A soft battery pack needs something hard on its two broad faces, so that a strap buckle cannot reach the live parts. That is this part.

The buckle is 40 x 30 mm and presses with up to 50 N anywhere on the face. Under the part lies 1 mm of adhesive foam on paper, then a plastic holder with hollows up to about 18 mm wide. In the worst hollow a live copper bar lies 0.5 mm below the supporting lips.

Outside come filament tape and a tight plastic film. The finished pack is 89.6 mm wide and 216.5 mm high, its edges rounded to 2.5 mm; keep out of the rounding. Every millimetre here adds to the pack's depth, so stay under 1 mm. The part must not conduct. Order quantity is 60,000 a year.

Stiffness in little depth, without conducting, points to glass-epoxy laminate. A metal sheet would put a conductor over live parts.

The worst case is the buckle over the widest hollow. Its pressure is 50 / 1,200 = 0.042 MPa. Taken as an 18 mm beam, a 0.5 mm board sees about 40 MPa and bends about 0.3 mm, less than the 0.5 mm down to the copper. The foam also gives where it rests on the lips, so the gap that remains is to be tested. Half that thickness would bend eight times as far and press the paper onto the bar.

The board is 84.6 x 211.5 mm: the pack's width and height less the 2.5 mm rounding at each edge. The film can then turn the corner freely.

It is a plain rectangle with square corners and no holes, so it is sheared from sheet and needs no tool of its own. The foam's adhesive holds it until the tape goes round.

The part in build123d (millimetres):

```python
"""Face stiffener."""

from build123d import *

ROWS, COLUMNS, PITCH = 10, 4, 20.2
CELL_L = 65
POCKET_D = 18.6
HOLDER_WALL = 1.2
LIP = 1.5
HOLDER_W = (COLUMNS - 1) * PITCH + POCKET_D + 2 * HOLDER_WALL
HOLDER_H = (ROWS - 1) * PITCH + POCKET_D + 2 * HOLDER_WALL
PAPER, PAD, SIDE_FOAM, LAMINATE, TAPE, INNER_FILM, OUTER_FILM = 0.25, 1, 3, 0.5, 0.15, 0.15, 0.2
EDGE_R = 2.5
BAY_H = 11
W = HOLDER_W + 2 * (SIDE_FOAM + LAMINATE + TAPE + INNER_FILM + OUTER_FILM)
D = CELL_L + 2 * (PAPER + LIP + PAPER + PAD + LAMINATE + TAPE + INNER_FILM + OUTER_FILM)
H = PAD + HOLDER_H + BAY_H + 2 * (LAMINATE + INNER_FILM + OUTER_FILM)
FLAT_W, FLAT_D, FLAT_H = (size - 2 * EDGE_R for size in (W, D, H))
UP = (Align.CENTER, Align.CENTER, Align.MIN)
length = FLAT_W
width = FLAT_H
thickness = LAMINATE

with BuildPart() as part:
    Box(length, width, thickness, align=UP)

result = part.part
```
